A lifting carriage runs on two linear guide rails in front of a welded steel column. Each rail needs a straight, stiff seat.

- Column front: 25 mm steel plate. Datum: its outer face.
- Carriage: its back face runs 95 in front of the datum. The lift nut behind it needs all of that space.
- Guide: the rail is 34 wide and 920 long, with twelve M8 screws at a pitch of 80. From rail seat to carriage is 55. The guide block is 70 wide, and its underside runs 7.5 above the rail seat.
- Load on one block, 112 long: 12 kN sideways and 6 kN away from the column.
- The rail mustn't creep sideways under that load, and both rails must lie in one plane.
- Oil, and some moisture behind bellows.
- 120 a year.

The rail's seat must lie 95 - 55 = 40 mm in front of the column. A solid bar welded to the plate is the simplest way to fill that height without bending under the block.

The bar is 60 x 45 in section and 940 long, which leaves 10 mm beyond each end of the rail. A groove 34.1 wide and 5 deep is milled along it. The rail goes into it with 0.1 mm of play. Left open, that gap lets it creep by as much before a shoulder stops it, since the screws' friction won't surely hold 12 kN. So each rail is pressed against one shoulder while it is screwed down, and the gap at the other is then filled with liquid epoxy, which hardens before the carriage is loaded. The column lies on its back until then, or the epoxy would run out. The rail's side is waxed first, so that a worn rail can be lifted out. The sideways load goes into a shoulder, whichever way it pushes. Over a block's length, 12 kN on 112 x 5 mm is 21 MPa, and hardened epoxy bears about 80. Each shoulder is 13 mm wide, and its top stays 2.5 mm under the passing block.

Twelve M8 holes go 20 mm deep. They end inside the bar, so the column isn't pierced.

It is sawn from S235 flat bar, which welds well. Groove and threads are cut after welding, both bars in one setting, since the weld's heat would bend a finished seat.

The model, in FreeCAD:

```python
"""Rail pad."""

import FreeCAD as App
import Part
from FreeCAD import Vector


def both(offset, centre=0):
    return centre - offset, centre + offset


def row(count, pitch, centre=0):
    return [centre + pitch * (k - (count - 1) / 2) for k in range(count)]


SHOULDER = 5
SEAT_PLAY = 0.1  # filled with epoxy once the rail is pressed against one shoulder and screwed down
RAIL_SECTION = [(17, 0), (17, 8), (13, 12), (13, 18), (17, 22), (17, 26), (14, 29)]
RAIL_PITCH = 80
RAIL_PAD_WIDTH = 60
RAIL_RUNOUT = 10
RAIL_SEAT_WIDTH = 2 * RAIL_SECTION[0][0] + SEAT_PLAY


class Guide:
    """Two rails with two blocks each, and two stops at each end of the travel. The blocks stand about centre."""

    def __init__(self, span, travel, centre):
        self.length, self.middle = span + travel[1] - travel[0] + 2 * RAIL_RUNOUT, centre + sum(travel) / 2
        self.holes = row((self.length - 40) // RAIL_PITCH + 1, RAIL_PITCH)
        self.tapped = [self.middle + h for h in self.holes]


COLUMN_PAD = 40
W_GUIDE = Guide(600, (-35, 265), 1450)  # along z, which is the height over the floor
COLUMN_PAD_Z = both(W_GUIDE.length / 2 + 10, W_GUIDE.middle)


def block(x, y, z):
    return Part.makeBox(x[1] - x[0], y[1] - y[0], z[1] - z[0], Vector(x[0], y[0], z[0]))


def holes(diameter, depth, points):
    """Holes in a face that looks along +x."""
    return [Part.makeCylinder(diameter / 2, depth, p - Vector(depth, 0, 0), Vector(1, 0, 0)) for p in points]


RAIL_SEAT = ((COLUMN_PAD, COLUMN_PAD + SHOULDER), both(RAIL_SEAT_WIDTH / 2), COLUMN_PAD_Z)


def make_rail_pad():
    pad = block((0, COLUMN_PAD + SHOULDER), both(RAIL_PAD_WIDTH / 2), COLUMN_PAD_Z)
    pad = pad.cut(block(*RAIL_SEAT))
    pad = pad.cut(holes(8, 20, [Vector(COLUMN_PAD, 0, z) for z in W_GUIDE.tapped]))
    return pad.removeSplitter()


result = make_rail_pad()
Part.show(result)
```
